- Joins a rover's steering shaft to the leg that carries one wheel. It turns with the wheel.
- Datum: the steering axis and the lower face of the shaft's flange.
- Flange: 40 mm across, with a 14 mm spigot 3 mm long and four M4 threads on a 27 mm circle, at 45 degrees to the leg's direction.
- A 3 mm pin stands 4 mm out of the flange, 16.8 mm from the axis and square to the leg's direction. It is on one side for half the corners and on the other for the rest.
- Leg: an upright plate 45 mm wide, 69 to 79 mm from the axis. Its top edge lies 9 mm below the datum, with M5 threads at 7 and 17 mm each side of centre.
- The tread passes 23 mm below the datum.
- Load: 250 N sideways at the ground, 233 mm below the datum, with 98 N of wheel load on the axis.
- Outdoors, in grit. Eight a year.

The side knock bends this piece far more than the wheel's weight does: 250 N × 228 mm plus 98 N × 69 mm is 64 N m. I mill it from 6061 plate, 10 mm thick and as wide as the leg. Beside the leg, where 9 mm remain, the stress is 64 N m over 45 × 9²/6 mm³, about 105 MPa, well under the alloy's yield. The row of sunk screw heads over the leg weakens the plate further, and has to be load-tested.

The missing millimetre is a rebate in the underside. Its shoulder locates the leg. The M5 screws clamp it, and their grip alone holds the bending moment: four M5 × 20 of class 10.9, tightened to 9 kN each, keep the joint shut up to 72 N m. Their heads sink 5 mm into the top, which leaves 4 mm of metal under them.

A 14 mm pilot centres the flange. Two reamed holes, one each side, take the pin, so one crank fits all corners. The M4 heads are sunk 4.5 mm from below and nothing hangs into the 13 mm gap over the tread. The two corners away from the leg are cut off by 12 mm.

CAD program (build123d, mm):

```python
"""Crank. Its underside lies on z = 0, so the brief's datum, the flange's lower face, is at z = 10; the leg is toward -x."""

from collections import namedtuple
from functools import cache
from math import cos, radians, sin
from build123d import *

PITCH = {3: 0.5, 4: 0.7, 5: 0.8}
CLEARANCE = {3: 3.4, 4: 4.5, 5: 5.5}
COUNTERBORE = {4: 7.5, 5: 10}
LEAD = 0.4
LEG_IN = -79
LEG_T = 10
LEG_W = 45
LEG_OUT = LEG_IN + LEG_T
RUN_OUT_D = 11.5
RUN_OUT_W = 3
CRANK_T = 10
CRANK_LIP = 0.5
CRANK_CORNER = 12
REBATE = 1
LEG_SCREWS = (-17, -7, 7, 17)
LEG_SCREW_HEAD = (9, 5)
FLANGE_PCD = 27
FLANGE_PILOT = 14
STOP_R = 16.8
STOP_PIN = 3
FLIP = Rot(180, 0, 0)


def over(points, z=0):
    return [Pos(x, y, z) for x, y in points]


def under(points, z=0):
    return [Pos(x, y, z) * FLIP for x, y in points]


def ring(pcd, count, start=0):
    return [(pcd / 2 * cos(radians(start + 360 * k / count)), pcd / 2 * sin(radians(start + 360 * k / count))) for k in range(count)]


def turned(*points):
    """Half section of a round piece, from (diameter, z) or (diameter, z, chamfer)."""
    spots, outline = [Vector(p[0] / 2, 0, p[1]) for p in points], []
    for k, (spot, p) in enumerate(zip(spots, points)):
        beside = (spots[k - 1], spots[(k + 1) % len(spots)])
        outline += [spot + (other - spot).normalized() * p[2] for other in beside] if len(p) > 2 else [spot]
    return Face(Wire.make_polygon(outline))


Drilling = namedtuple("Drilling", "d depth thread blind fit flat sink counter run_out", defaults=(0, False, False, False, 0, None, 0))


def counterbored(m, depth, head):
    return Drilling(CLEARANCE[m], depth, counter=(COUNTERBORE[m], head))


def reamed(d, depth, blind=False):
    return Drilling(d, depth, blind=blind, fit=True, sink=d + 0.6)


def seat(d, depth, blind=True):
    """A bored seat with a flat floor."""
    return Drilling(d, depth, blind=blind, fit=True, flat=True, sink=d + 2 * LEAD)


def pilot_drill(hole):
    """Diameter and depth of the drill that goes before the tap or reamer."""
    if hole.thread:
        return hole.d - PITCH[hole.thread], hole.depth + 3 * PITCH[hole.thread]
    return (round(hole.d - 0.2, 1), hole.depth + 1) if hole.fit else (hole.d, hole.depth)


@cache
def cutter(hole):
    mouth = [(hole.d, 0.3)]
    if hole.sink:
        mouth = [(hole.sink, 0.3), (hole.sink, 0), (hole.d, (hole.d - hole.sink) / 2)]
    if not hole.depth:
        return Solid.revolve(turned((0, 0.3), *mouth, (0, -LEAD)), 360, Axis.Z)
    if hole.counter:
        mouth = [(hole.counter[0], 0.3), (hole.counter[0], -hole.counter[1]), (hole.d, -hole.counter[1])]
    if hole.run_out:
        near, far = -hole.run_out, -hole.run_out - RUN_OUT_W
        mouth += [(hole.d, near), (RUN_OUT_D, near), (RUN_OUT_D, far), (hole.d, far)]
    end = [(0, -hole.depth)]
    if hole.blind and not hole.flat:
        d, depth = pilot_drill(hole)
        end = [(d, -hole.depth), (d, -depth)] * (d < hole.d) + [(0, -depth - 0.3 * d)]
    return Solid.revolve(turned((0, 0.3), *mouth, (hole.d, -hole.depth), *end), 360, Axis.Z)


def drill(hole, places):
    """Holes in the piece that is being built; each place looks out of its face."""
    with Locations(*places):
        add(cutter(hole), mode=Mode.SUBTRACT)


with BuildPart() as crank:
    with BuildSketch() as outline:
        with Locations((LEG_W / 2, 0)):
            Rectangle(LEG_W / 2 - LEG_IN + CRANK_LIP, LEG_W, align=(Align.MAX, Align.CENTER))
        chamfer(outline.vertices().group_by(Axis.X)[-1], CRANK_CORNER)
    extrude(amount=CRANK_T)
    with Locations((LEG_OUT, 0, 0)):
        Box(LEG_T + CRANK_LIP, LEG_W, REBATE, align=(Align.MAX, Align.CENTER, Align.MIN), mode=Mode.SUBTRACT)
    drill(seat(FLANGE_PILOT, 4), over([(0, 0)], CRANK_T))
    drill(reamed(STOP_PIN + 0.05, 5, True), over([(0, -STOP_R), (0, STOP_R)], CRANK_T))  # the stop pin clocks it, left or right
    drill(counterbored(4, CRANK_T, 4.5), under(ring(FLANGE_PCD, 4, 45)))
    drill(Drilling(CLEARANCE[5], CRANK_T, counter=LEG_SCREW_HEAD), over([(LEG_IN + LEG_T / 2, y) for y in LEG_SCREWS], CRANK_T))

result = crank.part
```
